Filament is melted in this block, at up to 250 °C, just above a printer's nozzle. On one vertical axis it joins a nozzle with an M6 shank 7.5 mm long above its hexagon and, from above, a heat break with 9 mm of M6 thread under a neck 5 mm across; the two must seal end to face inside the block without the hexagon touching it. It also holds a 40 W heater, 6 mm across and 15 mm long, and a temperature sensor 3 mm across and 15 mm long, both replaceable and wired from above, while a bolt end 12.5 mm behind the axis must stay clear of the block and the 2 mm silicone cover round it; the nozzle may be knocked sideways with 40 N, and 2,000 blocks are made a year.

Heat must spread quickly and evenly, so the block is aluminium 6061-T6: 16 mm square bar, sawn 25 mm long and drilled in a jig.

The 16 mm height follows from the threads. The heat break has no shoulder to stop it, so it is screwed in until its thread is flush with the top. It then fills 9 mm, the nozzle the other 7 mm, and its hexagon stays 0.5 mm clear below, so tightening the nozzle presses the two ends together.

The bolt behind decides the layout. Only 6 mm of block lies behind the axis, 8 mm with its cover, and heater and sensor stand in front. Their holes are 6.1 and 3.1 mm, upright, with 3 mm of metal between them.

An M3 set screw from the front holds each one. The sensor sits 1.5 mm further forward than the heater, which gives both the same 2.95 mm front wall, so 3 mm set screws end about flush.

At about 14 g the block takes some 13 J/K, and 40 W brings it to 250 °C in about 75 s before losses.

The model, in build123d:

```python
"""Heater block. The origin is on the nozzle's axis, on the underside. Heater and thermistor stand upright, each held by a set screw."""

from build123d import *

TAP_DRILL = {2: 1.6, 3: 2.5, 4: 3.3, 5: 4.2, 6: 5}
DRILL_POINT = 0.3  # height of a 118 degree point over its diameter
BLOCK = (16, 25, 16)
BLOCK_REAR = 6
HEATER, SENSOR = (6, -3, -13), (3, 4.5, -14.5)  # diameter, x, y in the block
CARTRIDGE_PLAY, SET_PAST = 0.1, (0.7, 1.5)  # how far tap and drill of their set screws go past their axes
Y = Vector(0, 1, 0)
Z = Vector(0, 0, 1)


def outline(points, holes=()):
    """A sketch through (x, y) or (x, y, corner radius), less holes given as (diameter, centres)."""
    with BuildSketch() as sketch:
        corners = [p[:2] for p in points]
        turn = sum(a[0] * b[1] - b[0] * a[1] for a, b in zip(corners, corners[1:] + corners[:1]))
        Polygon(*(corners if turn > 0 else corners[::-1]), align=None)
        for x, y, radius in (p for p in points if len(p) == 3):
            fillet(sketch.vertices().sort_by_distance((x, y, 0))[0], radius)
        for d, centres in holes:
            with Locations(*centres):
                Circle(d / 2, mode=Mode.SUBTRACT)
    return sketch.sketch


def oblong(x0, x1, y0, y1, radius=0):
    """The corners of a rectangle, for outline()."""
    return [(x, y, radius) if radius else (x, y) for x, y in ((x0, y0), (x1, y0), (x1, y1), (x0, y1))]


def drill(d, depth, mouths, along, point=False):
    """Cuts holes from their mouths along a direction; a blind one may end in the drill's point."""
    planes = [Plane(mouth, z_dir=along) for mouth in mouths]
    tips = [Solid.make_cone(d / 2, 0, DRILL_POINT * d, plane.offset(depth)) for plane in planes if point]
    add([Solid.make_cylinder(d / 2, depth, plane) for plane in planes] + tips, mode=Mode.SUBTRACT)


w, d, h = BLOCK
with BuildPart() as block:
    extrude(outline(oblong(-w / 2, w / 2, BLOCK_REAR - d, BLOCK_REAR)), h)
    drill(6, h, [(0, 0, h)], -Z)
    for size, x, y in (HEATER, SENSOR):
        drill(size + CARTRIDGE_PLAY, h, [(x, y, h)], -Z)
        drill(3, y - BLOCK_REAR + d + SET_PAST[0], [(x, BLOCK_REAR - d, h / 2)], Y)
        drill(TAP_DRILL[3], y - BLOCK_REAR + d + SET_PAST[1], [(x, BLOCK_REAR - d, h / 2)], Y, point=True)

result = block.part
```
